Close the open end of a small motor housing, hold the rotor's outer bearing and carry a brake. The rotor turns inside the stator with 0.5 mm of air all round, so the bearing must run true to the housing's bore.

Datum: the housing's rim, z positive outward, on the motor's axis.

- Housing: bore 60 mm, outside 75.9 mm; four M3 threads on a 68 mm circle.
- Windings end at z = −3.
- Bearing: 15 × 24 × 5 mm, from z = −2 to +3, with a 0.5 mm wave washer outside it that preloads it. Its outer ring is bonded in.
- Shaft: 15 mm up to z = +4, then 12 mm, passing through.
- Brake: sits on z = +5, held by three M3 screws on a 53 mm circle, one of them midway between two of the housing's threads; 1 N m.

240 are needed each year.

Everything here hangs on one axis, so the lid is turned from 6061, with spigot and bearing seat cut in one chucking. That keeps the two concentric, which the 0.5 mm air gap needs.

The spigot is 59.97 mm across and 2 mm deep. It centres in the 60 mm bore and stays 1 mm off the windings. The bearing seat is 24.03 mm, leaving a thin film for the adhesive, and 5.5 mm deep for bearing and washer. A lip with a 21 mm bore backs the washer and lets the shaft through.

The flange is 5 mm thick and 75.5 mm across, just inside the housing's outside. Four 3.4 mm holes take the lid's screws. The brake's three M3 threads go through the full 7 mm. Its 1 N m loads each with only 1 / (3 × 0.0265) = 13 N.

The part in OpenSCAD (millimetres):

```openscad
// Drive lid. The housing's rim lies at z = 61, and z runs outward.

$fn = 192;

eps = 0.01;

CLEAR_3 = 3.4;
LEAD_IN = 0.5;
HOUSING_D = 76;
HOUSING_TOP = 61;
LID_TOP = 66;
STATOR_D = 60;
ROTOR_BEARING = [15, 24, 5, 17.9];  // 6802: bore, outside, width, inner ring
ROTOR_BEARING_Z = [31, 59];

function polar(radius, angle) = [radius * cos(angle), radius * sin(angle)];

function circle_of(count, diameter, start = 0) =
    [for (k = [0 : count - 1]) polar(diameter / 2, start + 360 * k / count)];

LID_HOLES = circle_of(4, 68, 45);
BRAKE_HOLES = circle_of(3, 53, 90);

// Holes through the material between two heights
module holes(spots, d, bottom, top) {
    for (p = spots)
        translate([p[0], p[1], bottom - eps])
            cylinder(d = d, h = top - bottom + 2 * eps);
}

// A solid of revolution about z from its half section (radius, z).
module turned(profile) {
    rotate_extrude()
        polygon(profile);
}

module drive_lid() {
    spigot = STATOR_D / 2 - 0.015;
    seat = ROTOR_BEARING[1] / 2 + 0.015;
    foot = ROTOR_BEARING_Z[1];
    c = LEAD_IN;

    difference() {
        turned([
            [seat + c, foot],
            [spigot - c, foot],
            [spigot, foot + c],
            [spigot, HOUSING_TOP],
            [HOUSING_D / 2 - 0.25, HOUSING_TOP],
            [HOUSING_D / 2 - 0.25, LID_TOP - c],
            [HOUSING_D / 2 - 0.75, LID_TOP],
            [10.5, LID_TOP],
            [10.5, foot + 5.5],
            [seat, foot + 5.5],
            [seat, foot + c]
        ]);
        holes(LID_HOLES, CLEAR_3, HOUSING_TOP, LID_TOP);
        holes(BRAKE_HOLES, 3, foot, LID_TOP);
    }
}

drive_lid();
```
